This part holds a film-winding key together along its axis. At the outer end is a hub with a neck of 5.4 mm diameter; at the inner end is a dog that enters the film spool. Both have a 2.1 mm bore, and the stack is 14.6 mm from the neck's end face to the dog's tip. The dog's bore opens to 3.5 mm over its last 0.7 mm.

A folding bow has two flat trunnions lying in a cross slot in the neck, from 1.2 mm off the axis outwards. The slot is open at the end face, so your part must keep them in. The raised bow sweeps past at 3.6 mm from the trunnions' axis, which lies 0.9 mm below the end face. Torque goes from hub to dog directly. Users may tug the bow with 30 N. The spool slides off over the dog's tip, so nothing may stand proud there. 60,000 a year.

With no torque to carry, a plain rivet is enough: cold headed from C10C steel, nickel plated, and peened after the key is put together. The shank is 2 mm for the 2.1 mm bores. A 30 N tug gives 30 / 3.14 = 10 MPa in it.

The head is 5.5 mm across, just over the neck, so it roofs the slot and covers the trunnions from 1.2 mm outwards. It is 1.2 mm high and rises in shallow steps. Its outer corner lies 3.1 mm from the trunnions' axis, 0.5 mm inside the sweep of the bow.

At the other end the tail is spread into the dog's countersink, to 3.4 mm across over 0.7 mm, and finishes flush. A proud tail would add to the distance that the spool has to slide before it comes off.

The part in CadQuery (millimetres):

```python
"""Key rivet. Its axis is z, head up; the neck's end face is at z = 4.1 and the dog's tip at z = -10.5."""

import cadquery as cq

SIDE = 40.5  # half the width of the camera's body
SPOOL_L = 66
COLLAR_H = 0.8
SKIN = SIDE + COLLAR_H

SPOOL_END = SPOOL_L / 2 + 0.3 - SKIN
PIVOT_L = 2.5
KEY_RIVET_HEAD = [(0, 5.3), (0.7, 5.3), (0.9, 5.1), (1.6, 5.1), (1.8, 4.9), (2.5, 4.9), (2.75, 4.6), (2.75, 4.1), (1, 4.1)]

tip = SPOOL_END - PIVOT_L

result = (
    cq.Workplane("XZ")
    .polyline(KEY_RIVET_HEAD + [(1, tip + 0.7), (1.7, tip), (0, tip)])
    .close()
    .revolve(360, (0, 0, 0), (0, 1, 0))
)
```
